Six of these carry the deck of a tracked underwater robot above its chassis rails.
- Each stands on the top face of a rail, a box tube 60 mm wide with a 6 mm wall. The rail's top is the datum.
- A pad of 60 x 140 x 12.7 mm rests on its upper end, with its underside 184.6 mm above the datum.
- The front pair also joins a flat upright plate across the rails' front ends.
- When the robot is craned by the frame on its deck, each leg is pulled with up to 3.5 kN.
- A drag on the tether pushes each with 2.5 kN sideways at the top.
- It lives under water, among silt, and is painted with the chassis.
- 180 are needed a year.

The side push decides this part, not the pull. Taken as a cantilever, 2.5 kN at 184.6 mm is 0.46 kN m. A square tube of 60 mm with a 6 mm wall has a section modulus of about 18,700 mm³, so it sees 25 MPa; the 3.5 kN pull adds only 3 MPa.

A square section resists a drag from any side equally. At 60 mm it stands flush with the rail and the pad, and its flat face meets the front plate for welding. Its wall equals the rail's, so both heat alike at the weld.

S355 box tube is sawn square at both ends, to 184.6 mm. Nothing is drilled: the pad takes the screws, and closes the tube's upper end. At the foot the rail's corners are rounded to 12 mm, so under the leg's two side walls a gap opens from 1.6 mm at their inner faces to 12 mm at their outer ones. It is filled with weld along its whole length, which closes the foot and keeps the silt out.

CAD program (OpenSCAD, mm):

```openscad
// Leg. It lies along x, centred on the origin: the rail's top is at x = -92.3, the pad's underside at x = 92.3.

$fn = 96;

T13 = 12.7;
AXLE_Z = 190;
CROSS_W = 80;
RAIL_W = 60;
RAIL_H = 80;
RAIL_WALL = 6;
RAIL_Z = AXLE_Z + CROSS_W / 2;
DECK_Z = 520;
DECK_T = T13;
DECK_UNDER = DECK_Z - DECK_T;
LEG_L = DECK_UNDER - T13 - RAIL_Z - RAIL_H;

module rounded_rectangle(w, h, r) {
    offset(r = r)
        square([w - 2 * r, h - 2 * r], center = true);
}

// Along x, with length on its axis.
module box_tube(w, h, wall, length) {
    rotate([90, 0, 90])
        linear_extrude(height = length, center = true)
            difference() {
                rounded_rectangle(w, h, 2 * wall);
                rounded_rectangle(w - 2 * wall, h - 2 * wall, wall);
            }
}

module leg() {
    box_tube(RAIL_W, RAIL_W, RAIL_WALL, LEG_L);
}

leg();
```
